The output gear of our steering servo turns the horn up to 100 degrees each way and stalls at 3.1 N m; 3,000 a year.

Heights are in mm from its underside. An 11-tooth pinion (module 0.5, 20°, shift +0.35) drives it 3:1 at 11.0 centres, teeth from 1.6 to 5.7. The wheel above that pinion starts at 5.7 and comes within 3.76 of our axis. Lower bearing: 6 bore, 10 outside, z 0 to 2.5, inner ring on a fixed boss. Upper bearing: same diameters, z 8.2 to 11.2, outer ring fixed. The case leaves a radius of 8.8 and a 6.1 hole up to 12.1.

Horn: 23-tooth serration, 5.9 across, z 12.4 to 16.6, M3 screw. A sensor blade, 2 thick and 3 wide, reaches 4.6. Opposite the pinion, in line with the blade, a 2.5 × 5 stop pin stands at radius 5.9, top at 7.9.

Wheel, shaft and serration are one piece, so no joint has to carry 3.1 N m. It is turned from tempered stainless steel 420, then milled and hobbed. Only the wheel's meshing teeth, which carry 376 N, are hardened further. The serration sees 118 MPa of torsion at its 5.3 mm root, round the M3 thread, and the tempered bar bears that.

The wheel has 33 teeth with a shift of −0.35 and is 17.15 mm across, 0.2 clear of the case. Its face of 4.2 mm covers most of the pinion.

The lower bearing's outer ring is pressed into the wheel from below, with a relief over the inner ring, which stands still. A slot above it takes the sensor's blade. The shaft's 7 mm shoulder ends at 8.1, 0.1 under the upper bearing, and passes the neighbouring wheel by 0.26. The fillet at its foot is only 0.3, which stays 0.19 from that wheel's lower edge, and 0.1 when the gear rises through the 0.1 of play. A fillet of 0.5 would leave 0.12 and 0.03, and ordinary tolerances can use that up. The shoulder is solid there and sees 46 MPa of torsion, far less than the serration, so it can spare the radius.

The stop pin is pressed 2.6 mm deep. It leaves little metal behind it, but the teeth there never reach the pinion.

The part in build123d (millimetres):

```python
"""Output gear, its underside at z = 0. The constants named _Z count from the underside of the servo, where the gear starts at OUTPUT_Z."""

from math import acos, cos, pi, radians, sin, tan
from typing import NamedTuple
from build123d import *

LEAD_IN = 0.3


class Gear(NamedTuple):
    """A 20 degree involute spur gear, its teeth thinned by the backlash."""
    module: float
    teeth: int
    shift: float
    backlash: float

    @property
    def tip_r(self):
        return self.module * (self.teeth / 2 + 1 + self.shift)

    @property
    def root_r(self):
        return self.module * (self.teeth / 2 - 1.25 + self.shift)

    @property
    def base_r(self):
        return self.module * self.teeth / 2 * cos(PRESSURE_ANGLE)

    @property
    def stub_r(self):
        """Radius of the shortened teeth by which a pinion is pressed into its wheel."""
        return self.module * (self.teeth + 1) / 2


PRESSURE_ANGLE, ROOT_ROUND = radians(20), 0.35
OUTPUT_WHEEL = Gear(0.5, 33, -0.35, 0.01)
PRESS = 0.01  # interference of the lower bearing's outer ring
OUTPUT_Z, HUB_D, HUB_H, OUTPUT_T, SHAFT_FILLET = 25.4, 12.0, 1.3, 4.2, 0.3  # the fillet clears the wheel above the pinion, even with the gear raised by END_PLAY
BEARING_D = 6.0
BEARING_OD = 10.0
BEARING_T = 2.5
BEARING_SEAT_D = BEARING_OD - PRESS  # N7
RING_SHOULDER_D, RING_RELIEF_D, RING_RELIEF, JOURNAL_PLAY, END_PLAY = 7.0, 8.8, 0.2, 0.005, 0.1
UPPER_BEARING_Z = 33.6
SHAFT_SHOULDER_Z = UPPER_BEARING_Z - END_PLAY
DRIVE_SLOT, DRIVE_SLOT_H = (6.0, 2.0), 4.9
STOP_R = 5.9
STOP_D = 2.5
STOP_SEAT = 2.6
STOP_GRIP = 0.02
SPLINE_TEETH, SPLINE_D, SPLINE_ROOT_D, SPLINE_Z, SPLINE_TIP_Z, SPLINE_CHAMFER = 23, 5.9, 5.3, 37.8, 42.0, 0.3
HORN_SCREW_D = 3.0
HORN_THREAD_DEPTH = 7.5
HORN_HOLE_DEPTH = 9.0


def level(z):
    return Plane.XY.offset(z)


def polar(r, angle):
    return r * cos(angle), r * sin(angle)


def post(d, z0, z1, at=((0, 0),), mode=Mode.ADD):
    """Upright cylinders from z0 to z1, in the part that is being built."""
    with Locations(*((x, y, (z0 + z1) / 2) for x, y in at)):
        Cylinder(d / 2, z1 - z0, mode=mode)


def hole(d, z0, z1, at=((0, 0),)):
    post(d, z0, z1, at, Mode.SUBTRACT)


def lead_in(d, z, inward, at=((0, 0),), size=LEAD_IN):
    """Chamfers the mouth, at height z, of holes that run up (inward = 1) or down (-1) from it."""
    with Locations(*((x, y, z + inward * size / 2) for x, y in at)):
        Cone(d / 2 + size * (inward > 0), d / 2 + size * (inward < 0), size, mode=Mode.SUBTRACT)


def half_tooth(gear, r):
    """Half the angle that a tooth fills at radius r."""
    involute = lambda angle: tan(angle) - angle
    thickness = gear.module * (pi / 2 + 2 * gear.shift * tan(PRESSURE_ANGLE)) - gear.backlash
    return thickness / (gear.module * gear.teeth) + involute(PRESSURE_ANGLE) - involute(acos(min(1, gear.base_r / r)))


def teeth_face(gear, tip=None, cut_at=None):
    """The outline of a gear with rounded roots and a tooth on +x; tip shortens the teeth, cut_at fills the roots up to a circle."""
    tip, root = tip or gear.tip_r, cut_at or gear.root_r
    foot, pitch = cut_at or max(gear.base_r, root + ROOT_ROUND * gear.module), 2 * pi / gear.teeth
    flank = lambda k, r, side: polar(r, k * pitch + side * half_tooth(gear, r))
    edges = []
    for k in range(gear.teeth):
        edges += [Edge.make_three_point_arc(*(flank(k, r, side) for r in (foot, (foot + tip) / 2, tip))) for side in (-1, 1)]
        edges.append(Edge.make_three_point_arc(flank(k, tip, -1), polar(tip, k * pitch), flank(k, tip, 1)))
        edges.append(Edge.make_three_point_arc(flank(k, foot, 1), polar(root, (k + 0.5) * pitch), flank(k + 1, foot, -1)))
    return upward(Face(Wire.combine(edges)[0]))


def upward(face):
    return face if face.normal_at().Z > 0 else -face


wheel_top, shoulder, tip = HUB_H + OUTPUT_T, SHAFT_SHOULDER_Z - OUTPUT_Z, SPLINE_TIP_Z - OUTPUT_Z
spline_foot, groove = SPLINE_Z - OUTPUT_Z, (BEARING_D - SPLINE_ROOT_D) / 2
with BuildPart() as spline:
    post(SPLINE_D, spline_foot, tip)
    chamfer(spline.edges().group_by(Axis.Z)[-1], SPLINE_CHAMFER)
    with BuildSketch(level(spline_foot)), PolarLocations(SPLINE_ROOT_D / 2, SPLINE_TEETH):
        Polygon((0, 0), (groove, -groove), (groove, groove), align=None)
    extrude(amount=tip - spline_foot, mode=Mode.SUBTRACT)
with BuildPart() as gear:
    with BuildSketch(level(HUB_H)):
        add(teeth_face(OUTPUT_WHEEL))
    extrude(amount=OUTPUT_T)
    post(HUB_D, 0, HUB_H)
    post(RING_SHOULDER_D, wheel_top, shoulder)
    fillet(gear.faces().filter_by(Plane.XY).sort_by(Axis.Z)[-2].inner_wires().edges(), SHAFT_FILLET)
    post(BEARING_D - JOURNAL_PLAY, shoulder, spline_foot)
    add(spline.part)
    # Seat of the lower bearing, and the slot that turns the sensor
    hole(BEARING_SEAT_D, 0, BEARING_T)
    lead_in(BEARING_SEAT_D, 0, 1)
    hole(RING_RELIEF_D, BEARING_T, BEARING_T + RING_RELIEF)
    with BuildSketch():
        SlotOverall(*DRIVE_SLOT)
    extrude(amount=DRIVE_SLOT_H, mode=Mode.SUBTRACT)
    hole(STOP_D - STOP_GRIP, wheel_top - STOP_SEAT, wheel_top, [(STOP_R, 0)])
    hole(HORN_SCREW_D, tip - HORN_THREAD_DEPTH, tip)
    hole(HORN_SCREW_D - 0.5, tip - HORN_HOLE_DEPTH, tip)

result = gear.part
```
